- Sets a 190 g lidar at the right height behind a viewing slot in a robot's body.
- All heights are from the steel deck it stands on; all positions from the lidar's axis.
- Lidar: base 56 × 56, four M3 threads from below on 40 × 40. Its turning head is 50 across and lies 43 to 73 mm above its base.
- The slot is open from 81 to 103 mm above the deck dead ahead, and widens with its draft to 79 to 105 mm at the robot's sides. The head passes a 54 mm hole just below the slot.
- Deck: M4 threads at y = ±46, driven from above.
- The scan must stay level when the robot brakes at 2.4 m/s².
- Need: 3,000 a year.

Height is the whole task. Raised 30 mm, the head spans 73 to 103 mm, so its upper 22 mm look through the slot dead ahead, and 24 mm at the sides, and nothing stands above the slot's top. Dead ahead the two are level, with no height to spare.

A hat bent from one strip of 1.9 mm DC01 does this with four bends and no loose spacers. Braking puts only 0.19 × 2.4 = 0.5 N on it, so thin sheet is ample; the two legs, each 56 mm wide, keep the top level.

The legs stand 66 mm apart inside, which leaves room under the top for the lidar's four screws. Those are driven on the bench, before the stand goes on the deck. The feet reach out to ±55 mm, so the M4 heads at ±46 lie clear of the bends and can be reached beside the lidar. Their 4.5 mm holes allow 0.25 mm of shift, well within the head's 2 mm gap in the hole above.

CAD program (CadQuery, mm):

```python
"""Lidar stand."""

import cadquery as cq

THIN = 1.9
CLEAR = {3: 3.4, 4: 4.5, 5: 5.5, 6: 6.6}  # ISO 273 clearance holes
LIDAR_STAND = 30
LIDAR_PITCH = 40
LIDAR_FOOT = 46


def hat(half, foot, height, width):
    """A strip of sheet bent into a hat along y, with an inner radius of THIN."""
    end = half + foot
    line = [(-end, 0), (-half, 0), (-half, height), (half, height), (half, 0), (end, 0)]
    far = [
        (end, THIN),
        (half + THIN, THIN),
        (half + THIN, height + THIN),
        (-half - THIN, height + THIN),
        (-half - THIN, THIN),
        (-end, THIN),
    ]

    def at_bend(edge):
        return abs(edge.Center().y) < half + foot / 2

    return (
        cq.Workplane("YZ")
        .polyline(line + far)
        .close()
        .extrude(width / 2, both=True)
        .edges("|X and (not (<Z or >Z))")
        .filter(at_bend)
        .fillet(THIN)
        .edges("|X and (<Z or >Z)")
        .filter(at_bend)
        .fillet(2 * THIN)
        .faces("<Y or >Y")
        .edges("|Z")
        .fillet(3)
    )


stand = (
    hat(33, 22, LIDAR_STAND - THIN, 56)
    .faces(">Z")
    .workplane(origin=(0, 0, LIDAR_STAND))
    .rarray(LIDAR_PITCH, LIDAR_PITCH, 2, 2)
    .hole(CLEAR[3])
    .pushPoints([(0, LIDAR_FOOT), (0, -LIDAR_FOOT)])
    .hole(CLEAR[4])
)

result = stand
```
